Drops that run down a robot's disinfectant tank while it is filled must not reach the electronics, so something has to catch them under the tank. The tank is 270 x 170 mm with 15 mm corner and edge radii, and weighs 5.5 kg full. Measured from the tank's centre, the 2 mm floor sheet below has two holes of 25.5 mm, 50 mm to either side along the tank's length, which are there to locate the part. Two 25 mm straps, 85 mm to either side, go over the tank and down through the floor and hold everything down. The strap slots leave 196 mm of room across, and pipe fittings leave 305 mm lengthwise. It need only hold drips, about 0.1 litre, and not a burst tank. Ten a year are wanted.

A tray folded from sheet would need its corners sealed. I vacuum-form it in one piece from 2 mm PETG over a simple raised tool, which ten a year can bear. The wall ends up about 1.6 mm thick.

The inside is 278 x 178 mm at the bottom, 4 mm clear of the tank all round, and 18 mm deep. With the space under the tank's rounded edges that holds roughly 0.1 litre. The walls lean out by 5 degrees so that the tray leaves the tool. At the rim it measures about 285 x 185 mm, inside the room between slots and fittings.

Two round dimples, 100 mm apart, drop 6 mm into the floor's holes. They are 24.6 mm across at floor level, so they enter 25.5 mm easily and keep the tray from sliding. The strapped tank holds it down, so it needs no screws that could leak.

The part in build123d (millimetres):

```python
"""Drip tray."""

from build123d import *

TANK_R = 15
TRAY, TRAY_WALL, TRAY_DRAFT = (278, 178, 18), 1.6, 5
DIMPLE_X = 50
DIMPLE_R = 14
DIMPLE_DEPTH = 6
CUT = Mode.SUBTRACT


def tray_body(grow, depth):
    """The room in the drip tray, grown by its wall and carried up to depth; two dimples drop into holes of the floor."""
    with BuildPart() as body:
        with BuildSketch(Plane.XY.offset(TRAY_WALL - grow)):
            RectangleRounded(TRAY[0] + 2 * grow, TRAY[1] + 2 * grow, TANK_R + grow)
        extrude(amount=depth + grow, taper=-TRAY_DRAFT)
        fillet(body.edges().group_by(Axis.Z)[0], 4 + grow)
        with Locations((0, 0, TRAY_WALL + DIMPLE_R - DIMPLE_DEPTH)), GridLocations(2 * DIMPLE_X, 0, 2, 1):
            Sphere(DIMPLE_R + grow, arc_size2=0, align=None)
    return body.part


outside, room = tray_body(TRAY_WALL, TRAY[2]), tray_body(0, TRAY[2] + 1)
with BuildPart() as tray:
    add(outside)
    add(room, mode=CUT)

result = tray.part
```
